Ions enter our spectrometer in a jet of nitrogen. The skimmer lets the core of that jet into the next vacuum stage and holds back the rest.

Take the front face of the plastic barrel that carries it as zero, forward positive.

- The barrel is 39.9 mm across behind its flange and has a 28 mm bore. Its M2.5 threads lie on a 34 mm circle, above and below the axis.
- The jet leaves a metal cap whose face is at +14 mm. The skimmer's opening, 1.2 mm across to suit the pumps, belongs 3 mm from that face.
- Eight octopole rods end at +3 mm, within a 7.5 mm circle. They carry RF and must not touch the skimmer, which has a voltage of its own.
- The earthed chamber round it has a 64 mm bore. Two M4 screws hold the barrel to it and are earthed too. Their heads, 7 mm across, stand on the barrel's front face on a 52 mm circle, 45 degrees round from the M2.5 threads.

Ahead of it the pressure is 2 to 3 mbar, with solvent vapour; behind it is lower. The pressure force is negligible. Supply 500 a year.

Gas that misses the opening must flow away sideways, so the skimmer is a cone with a thin rim. Its tip reaches 11 mm forward, 3 mm from the cap. There the metal round the 1.2 mm hole is only 0.4 mm wide, so little of the jet meets a flat face.

The inside opens at 45 degrees to the axis. This lets the octopole reach into the cone and take over the ions early, with 2.3 mm left between rods and metal.

A spigot of 27.95 mm fits the barrel's 28 mm bore, so the hole can be at most 0.025 mm off the barrel's axis. The flange, 40 mm across and 3 mm thick, takes two screws and stays 12 mm from the earthed chamber. The nearest earthed metal is the heads of the barrel's screws, 2.5 mm from its edge. That is enough: nitrogen breaks down across no gap below about 250 V, and a skimmer works at some tens of volts.

It is turned from 316, which withstands solvent vapour. Cone, hole and spigot are all round about one axis, as the alignment needs. Electropolishing removes burrs and fine points, where deposits and discharges would start.

The model, in CadQuery:

```python
"""Skimmer."""

import cadquery as cq

BARREL_BORE = 28
SKIMMER_T, SKIMMER_SPIGOT = 3, 2
SKIMMER_SCREWS = [(0, 17), (0, -17)]

skimmer = (
    cq.Workplane("XZ")
    .polyline([(10, 0), (20, 0), (20, SKIMMER_T), (10, SKIMMER_T), (1, 11), (0.6, 11), (0.6, 9.4)])
    .close()
    .revolve(360, (0, 0), (0, 1))
)

spigot = (
    cq.Workplane("XY", origin=(0, 0, -SKIMMER_SPIGOT))
    .circle((BARREL_BORE - 0.05) / 2)
    .circle(20 / 2)
    .extrude(SKIMMER_SPIGOT)
)

result = (
    skimmer.union(spigot)
    .copyWorkplane(cq.Workplane("XY", origin=(0, 0, SKIMMER_T)))
    .pushPoints(SKIMMER_SCREWS)
    .hole(2.9, 6)
)
```
